- The fixed bottom frame of a toy pram's folding hood. It holds the cover's lower hem round the end of the body.
- Datum: the first pair of fixing points and the body's middle plane; lengths run toward the body's end.
- Fixings: M4 screws on each side at 0 and 66 mm. Spacers welded to the frame's inner face stand on seats 150.5 mm from the middle plane.
- Body: its end is at 203 mm, with corners of 14 mm radius.
- Cover: its inside is 157 mm from the middle plane along the sides and reaches 216 mm at the end. The corner is cut back along a line from 206 mm at the sides to 216 mm at 130 mm from the middle.
- The hem is folded round the frame and pulls upward all along it.
- Damp cloth, children's fingers.
- One to a pram, 2,000 a year.

The frame is a single U of mild steel strip, 12 x 2 mm, standing on edge. The hem pulls upward, and that way the strip is 36 times as stiff as it is flat. The thin direction is the one that must bend, so it rolls easily to shape.

The legs' middles are 155.5 mm from the middle plane. That leaves 4 mm for the spacers inside and 0.5 mm to the cloth outside. The corner follows the cover in two bends, 18 mm at the side and 65 mm where it joins the end, and stays clear of the body's corner.

The strip is laser-cut with its 4.5 mm screw holes and round ends already in it. Two holes a side keep the frame from turning about one screw. The edges are brushed round, for the cloth as much as for fingers, and the frame is zinc-plated once its spacers are on.

CAD program (CadQuery, mm):

```python
"""Base bow."""

from math import atan2, cos, degrees, radians, sin, tan
import cadquery as cq


def xz(x, z):
    return cq.Vector(x, 0, z)


def way(angle):
    """The direction at this angle in side view."""
    return xz(cos(radians(angle)), sin(radians(angle)))


def slope(v):
    return degrees(atan2(v.z, v.x))


HOOD_Y = 157
HOOD_LINE = [xz(-319, 556), xz(-263, 793), xz(69, 858)]  # foot of the back, seam, crown
BACK_DROPS = (10, 10)
HIP_SLOPE = 20
HIP_R = 75
BOW_W = 12
BOW_T = 2
CASING_T = 0.5
BOW_Y = HOOD_Y - CASING_T - BOW_T / 2
BASE_ANGLE = 177
HOOD_SCREW = xz(-100, 553.5)
POST_STEP = 66
SCREW_HOLE = 4.5
SHOULDER_R = 18

start = HOOD_SCREW + way(BASE_ANGLE - 90) * (BOW_W / 2)
a, b = HOOD_LINE[:2]
normal, run = way(slope(b - a) + 90), (b - a).normalized()
fall = (BACK_DROPS[1] - BACK_DROPS[0]) / (b - a).Length
top = (a - start).dot(normal) / way(BASE_ANGLE).dot(normal)
drop = BACK_DROPS[0] + fall * (start + way(BASE_ANGLE) * top - a).dot(run)
shoulder = top - drop / way(BASE_ANGLE).dot(normal + run * fall)
hip = HOOD_Y - 1 - drop / tan(radians(HIP_SLOPE))

# centres of the two bends, and the angle at which the straight between them faces
lean = degrees(atan2(top - shoulder, BOW_Y - hip))
bend_r = HIP_R - 10
shoulder_centre = (
    shoulder - BOW_T / 2 - SHOULDER_R * tan(radians((90 - lean) / 2)),
    BOW_Y - SHOULDER_R,
)
hip_centre = (top - BOW_T / 2 - bend_r, hip - bend_r * tan(radians(lean / 2)))


def on_bend(centre, radius, angle):
    """The point of a bend at this angle in top view."""
    return (
        centre[0] + radius * cos(radians(angle)),
        centre[1] + radius * sin(radians(angle)),
    )


shoulder_out, shoulder_in = SHOULDER_R + BOW_T / 2, SHOULDER_R - BOW_T / 2
hip_out, hip_in = bend_r + BOW_T / 2, bend_r - BOW_T / 2

# top view: one half of the bent strip, then the other
strip = (
    cq.Workplane("XY")
    .moveTo(-BOW_W, BOW_Y + BOW_T / 2)
    .lineTo(*on_bend(shoulder_centre, shoulder_out, 90))
    .threePointArc(
        on_bend(shoulder_centre, shoulder_out, (90 + lean) / 2),
        on_bend(shoulder_centre, shoulder_out, lean),
    )
    .lineTo(*on_bend(hip_centre, hip_out, lean))
    .threePointArc(
        on_bend(hip_centre, hip_out, lean / 2),
        on_bend(hip_centre, hip_out, 0),
    )
    .lineTo(top, 0)
    .lineTo(top - BOW_T, 0)
    .lineTo(*on_bend(hip_centre, hip_in, 0))
    .threePointArc(
        on_bend(hip_centre, hip_in, lean / 2),
        on_bend(hip_centre, hip_in, lean),
    )
    .lineTo(*on_bend(shoulder_centre, shoulder_in, lean))
    .threePointArc(
        on_bend(shoulder_centre, shoulder_in, (90 + lean) / 2),
        on_bend(shoulder_centre, shoulder_in, 90),
    )
    .lineTo(-BOW_W, BOW_Y - BOW_T / 2)
    .close()
    .extrude(BOW_W, both=True)
    .mirror("XZ", union=True)
)

# side view: round feet and screw holes
side = (
    cq.Workplane("XZ")
    .moveTo(200, 0)
    .slot2D(400 + BOW_W, BOW_W)
    .pushPoints([(0, 0), (POST_STEP, 0)])
    .circle(SCREW_HOLE / 2)
    .extrude(2 * HOOD_Y, both=True)
)

result = strip.intersect(side)
```
